Closing a servo's gear space against mud and water, this cover also hangs the servo in a plate by M4 screws on 68 x 15 mm; 1,500 are made a year. With z from the servo's floor and y from its centre, it meets a 29.5 x 59.5 mm body with four M2 threads on 24.8 x 54.8 mm at z 36, over a 27.1 x 57.1 mm lip 2.5 mm high with a 0.6 mm rubber cord, and rests on the plate at z 40; it holds a 12 mm bearing (y 15.25, z 50.3 to 53.8, up to 1,050 N), a 1.2 mm O-ring above it on the 7.6 mm shaft, and 4.5 mm bushes up to z 52.9 at y -1.05 (480 N) and -15.35. Gears up to 25.2 mm across fill z 38 to 50.1 on the bushes' axes, the shaft's 23.5 mm wheel ends at z 46.3, a 3 mm pin circling the shaft at 8 mm radius, up to z 48.8, must stop at 95° each side of +y under 1,040 N, and the horn sweeps above z 57.5.

Bearing, bushes and stops all load this cover, so I mill it from 6061-T6 in one piece with its mounting ears; a casting die would be dear at 1,500 a year.

The ears are 3 mm thick with 4.5 mm holes, open to the ends. The gear room ends at z 50.4 under a 4.1 mm roof, thick enough for blind bush holes, so no water path opens there. Round the shaft an 18 mm crown rises to z 56, clear of the horn. The bearing sits in the roof, and above it a 9.7 mm seat squeezes the O-ring to 1.05 mm.

Two ribs, 3 mm thick, reach in from the side walls and meet the stop pin at 95°. They begin at z 46.7, so the pin strikes them over about 2 mm.

At the seam, a 0.42 mm groove squeezes the cord by 0.18 mm. The corners are cut down to the ears, so M2 screws reach the body outside the seal.

The model, in build123d:

```python
"""Top cover."""

import math
from build123d import *

BODY_W, BODY_L, BODY_H = 29.5, 59.5, 54.5
EDGE_CHAMFER = 1.5
DECK_Z = 36
LIP_INSET = 1.2
LIP_CUT = 5.8
LIP_R = 3
LIP_PLAY, REBATE_DEPTH = 0.05, 2.6  # the rebate that takes the body's lip
GROOVE_W = 0.85
GROOVE_DEPTH = 0.42
LEAD_IN = 0.3
SCREW_INSET = 2.35
M2_CLEAR = 2.4
CENTRE_Y = -1.05
END_CENTRES = 14.3
OUTPUT_CENTRES = 16.3
END_Y = CENTRE_Y - END_CENTRES
OUTPUT_Y = CENTRE_Y + OUTPUT_CENTRES
REAM_STOCK, PILOT_STEP = 0.2, 0.6  # a reamed hole is drilled so much smaller, and so much deeper
END_FLOAT = 0.1
UPPER_BEARING, UPPER_BEARING_Z = (8, 9, 11, 12, 3.5), 50.3
STOP_PIN_D = 3
STOP_RADIUS = 8
STOP_ANGLE = 95
TAB_Z, TAB_T, TAB_L, TAB_HOLE, TAB_SLOT, TAB_PITCH_X, TAB_PITCH_Y = 40, 3, 8.5, 4.5, 3.2, 15, 68
ROOM_W, ROOM_L, ROOM_CUT, ROOM_R, ROOM_Z = 26, 56, 6.5, 2.7, 50.4
STOP_RIB_X, STOP_RIB_T, STOP_RIB_Z = 6.6, 3, 46.7
HEAD_ROOM_R, ROOF_CHAMFER = 2.3, 1
CROWN_D, CROWN_Z, SEAL_SEAT_D, SEAL_SEAT_Z, SEAL_LEAD_IN, SHAFT_HOLE = 18, 56, 9.7, 55.3, 0.2, 8
BUSH_D, BUSH_TOP_Z = 4.5, 52.9
CORNERS = [(sx * (BODY_W / 2 - SCREW_INSET), sy * (BODY_L / 2 - SCREW_INSET)) for sy in (-1, 1) for sx in (-1, 1)]
TAB_HOLES = [(sx * TAB_PITCH_X / 2, sy * TAB_PITCH_Y / 2) for sy in (-1, 1) for sx in (-1, 1)]
UPPER_BEARING_TOP_Z = UPPER_BEARING_Z + UPPER_BEARING[4]
UPPER_SEAT_Z = UPPER_BEARING_TOP_Z + END_FLOAT
STOP_FACE_Y = OUTPUT_Y + STOP_RADIUS * math.cos(math.radians(STOP_ANGLE)) - STOP_PIN_D / 2
UP = (Align.CENTER, Align.CENTER, Align.MIN)


def level(z):
    return Plane.XY.offset(z)


def octagon(width, length, cut, radius=0):
    """A rectangle with cut corners, rounded if a radius is given."""
    with BuildSketch() as outline:
        Rectangle(width, length)
        chamfer(outline.vertices(), cut)
        if radius:
            fillet(outline.vertices(), radius)
    return outline.sketch


def body_outline(longer=0):
    return octagon(BODY_W, BODY_L + 2 * longer, EDGE_CHAMFER)


def lip_outline(grow=0, radius=None):
    """The outside of the lip, or a line at a distance from it."""
    inset = LIP_INSET - grow
    return octagon(BODY_W - 2 * inset, BODY_L - 2 * inset, LIP_CUT + grow * (2 - math.sqrt(2)), radius or LIP_R + grow)


def notch_outline(size, radius):
    """The four corners that are cut away for screw heads."""
    with BuildSketch() as outline:
        with GridLocations(BODY_W, BODY_L, 2, 2):
            RectangleRounded(2 * size, 2 * size, radius)
    return outline.sketch


def stop_room_outline():
    """The top cover's room above the output wheel, with the two ribs that the stop pin meets."""
    with BuildSketch() as outline:
        add(octagon(ROOM_W, ROOM_L, ROOM_CUT, ROOM_R))
        with Locations((0, STOP_FACE_Y - STOP_RIB_T / 2)):
            with GridLocations(ROOM_W, 0, 2, 1):
                Rectangle(ROOM_W - 2 * STOP_RIB_X, STOP_RIB_T, mode=Mode.SUBTRACT)
        fillet([v for v in outline.vertices() if abs(v.Y - STOP_FACE_Y) < 2 * STOP_RIB_T and abs(v.X) > STOP_RIB_X + 1], ROOM_R)
    return outline.sketch


def half_section(*points):
    """A half section (radius, height) to revolve about z."""
    with BuildSketch(Plane.XZ) as section:
        with BuildLine():
            Polyline(*points, close=True)
        make_face()
    return section.sketch


def bore(*steps, lead_in=0):
    """The room of a stepped hole that runs along -z from its mouth; each step is (diameter, depth)."""
    mouth = steps[0][0] / 2
    points, start = [(0, 0), *([(mouth + lead_in, 0)] if lead_in else [])], lead_in
    for diameter, depth in steps:
        points += [(diameter / 2, -start), (diameter / 2, -depth)]
        start = depth
    with BuildPart() as room:
        revolve(half_section(*points, (0, -start)), Axis.Z)
    return room.part


def from_below(x, y, z):
    return Location((x, y, z), (180, 0, 0))


tab_top = TAB_Z + TAB_T
with BuildPart() as cover:
    with BuildSketch(level(DECK_Z)):
        add(body_outline())
    extrude(amount=BODY_H - DECK_Z)
    # mounting tabs, with open holes for M4 screws or servo grommets
    with BuildSketch(level(TAB_Z)):
        add(body_outline(TAB_L))
        with Locations(*TAB_HOLES):
            Circle(TAB_HOLE / 2, mode=Mode.SUBTRACT)
        with GridLocations(TAB_PITCH_X, TAB_PITCH_Y + TAB_L, 2, 2):
            Rectangle(TAB_SLOT, TAB_L, mode=Mode.SUBTRACT)
    extrude(amount=TAB_T)
    # corners cut away for the screw heads, and the crown round the output
    with BuildSketch(level(tab_top)):
        add(notch_outline(SCREW_INSET + HEAD_ROOM_R, HEAD_ROOM_R))
    extrude(amount=BODY_H - tab_top, mode=Mode.SUBTRACT)
    chamfer(cover.edges().group_by(Axis.Z)[-1], ROOF_CHAMFER)
    with Locations((0, OUTPUT_Y, BODY_H)):
        Cylinder(CROWN_D / 2, CROWN_Z - BODY_H, align=UP)
    chamfer(cover.edges().group_by(Axis.Z)[-1], ROOF_CHAMFER)
    # the inside, in steps from below: seal groove, rebate, gear room, stop ribs
    for outline, top in ((lip_outline(GROOVE_W), DECK_Z + GROOVE_DEPTH), (lip_outline(LIP_PLAY), DECK_Z + REBATE_DEPTH),
                         (octagon(ROOM_W, ROOM_L, ROOM_CUT, ROOM_R), STOP_RIB_Z), (stop_room_outline(), ROOM_Z)):
        extrude(outline, amount=top, dir=(0, 0, 1), mode=Mode.SUBTRACT)
    # seats of the MR128 bearing, the shaft seal and the two bushes
    with Locations(from_below(0, OUTPUT_Y, ROOM_Z)):
        add(bore((UPPER_BEARING[3], UPPER_SEAT_Z - ROOM_Z), lead_in=LEAD_IN), mode=Mode.SUBTRACT)
    with Locations(from_below(0, OUTPUT_Y, UPPER_SEAT_Z)):
        add(bore((SEAL_SEAT_D, SEAL_SEAT_Z - UPPER_SEAT_Z), (SHAFT_HOLE, CROWN_Z - UPPER_SEAT_Z), lead_in=SEAL_LEAD_IN), mode=Mode.SUBTRACT)
    with Locations(from_below(0, CENTRE_Y, ROOM_Z), from_below(0, END_Y, ROOM_Z)):
        add(bore((BUSH_D, BUSH_TOP_Z - ROOM_Z), (BUSH_D - REAM_STOCK, BUSH_TOP_Z - ROOM_Z + PILOT_STEP), lead_in=LEAD_IN), mode=Mode.SUBTRACT)
    with Locations(*CORNERS):
        Cylinder(M2_CLEAR / 2, tab_top, align=UP, mode=Mode.SUBTRACT)

result = cover.part
```
